- Upper half of an automatic trailer hitch. It guides a towing eye in and holds the top of the hitch pin.
- Datum: the pin's axis and the eye's mid-plane. The eye is 30 mm thick and may arrive 25 mm too high. Once home, it has a gap that reaches 20 mm above the mid-plane.
- The jaw is carried by an upright plate, 47 mm in front of the axis.
- A bronze bush for the pin presses in from above: 32 mm outside, 20 long, under a 40 mm collar.
- A latch stands on top, with holes for four M4 screws on 44 × 14 mm, centred 35 mm to the right of the axis, looking forward.
- Room: up to 50 mm above the mid-plane, and 55 mm behind the axis.
- The pin pulls rearward with 750 N.
- 150 a year, indoors.

An eye that comes 25 mm high has its top 40 mm above the mid-plane, while the gap ends at 20. The jaw must therefore lead it down by 20 mm. A 30 degree ramp at the nose does that.

I use 25 mm S235 plate, 100 mm wide and 92 long, welded to the upright plate. The ramp leaves 5 mm at the nose. It starts 10.4 mm behind the axis, and at the edge of the 32 mm bore it has taken only 3.3 mm, so the 20 mm bush is still held all round.

Strength isn't critical: 750 N on 68 × 25 mm beside the bore is under 1 MPa.

The outline is laser cut with 15 mm nose corners, then the ramp is milled. The bore is finished after welding, because welding would pull it out of line. The M4 threads are 9 mm deep and stay inside the plate.

CAD program (CadQuery, mm):

```python
"""Upper jaw, drawn upside down: z = 0 is its top face, 45 above the eye's mid-plane, and z points down. x points rearward from the pin's axis."""

from math import radians, tan
import cadquery as cq


def four(x, y):
    return [(i * x, j * y) for j in (-1, 1) for i in (-1, 1)]


def around(centres, spots):
    return [(a + x, b + y) for a, b in centres for x, y in spots]


PITCH = {3: 0.5, 4: 0.7, 5: 0.8, 6: 1, 8: 1.25, 10: 1.5, 12: 1.75}
LEAD_IN = 0.5
HITCH_X = 460
JAW_W = 100
JAW_T = 25
JAW_NOSE = 45
JAW_R = 15
FLARE, FLARE_ANGLE = 20, 30  # the mouth is 80 high, and takes an eye that is 25 high or low
FLARE_X = JAW_NOSE - FLARE / tan(radians(FLARE_ANGLE))
CLEVIS_X = 393
CLEVIS = (180, 116, 20)
BUSH_D = 32
LATCH_Y = 22
LATCH_SCREWS = around([(0, 13)], four(22, 7))
LATCH_THREAD = 9


def holes(spots, d, depth):
    return cq.Workplane("XY").pushPoints(spots).circle(d / 2).extrude(depth)


JAW_ROOT = CLEVIS_X + CLEVIS[2] - HITCH_X
LATCH_TAPS = [(x, -LATCH_Y - y) for x, y in LATCH_SCREWS]


def jaw_blank():
    return (
        cq.Workplane("XY")
        .box(JAW_NOSE - JAW_ROOT, JAW_W, JAW_T, centered=(False, True, False))
        .translate((JAW_ROOT, 0, 0))
        .edges("|Z and >X")
        .fillet(JAW_R)
    )


def jaw(bore):
    """About the pin, with the face that meets the eye upward; a ramp flares its nose."""
    ramp = (
        cq.Workplane("XZ")
        .polyline([(FLARE_X, JAW_T), (JAW_NOSE, JAW_T - FLARE), (JAW_NOSE, JAW_T)])
        .close()
        .extrude(JAW_W / 2, both=True)
    )
    pin = cq.Workplane("XY").circle(bore / 2).extrude(JAW_T)
    return jaw_blank().cut(ramp).cut(pin)


upper = (
    jaw(BUSH_D)  # H7
    .faces("<Z")
    .edges(cq.selectors.RadiusNthSelector(-1))
    .chamfer(LEAD_IN)
    .cut(holes(LATCH_TAPS, 4, LATCH_THREAD))
    .cut(holes(LATCH_TAPS, 4 - PITCH[4], LATCH_THREAD + 3 * PITCH[4]))
)

result = upper
```
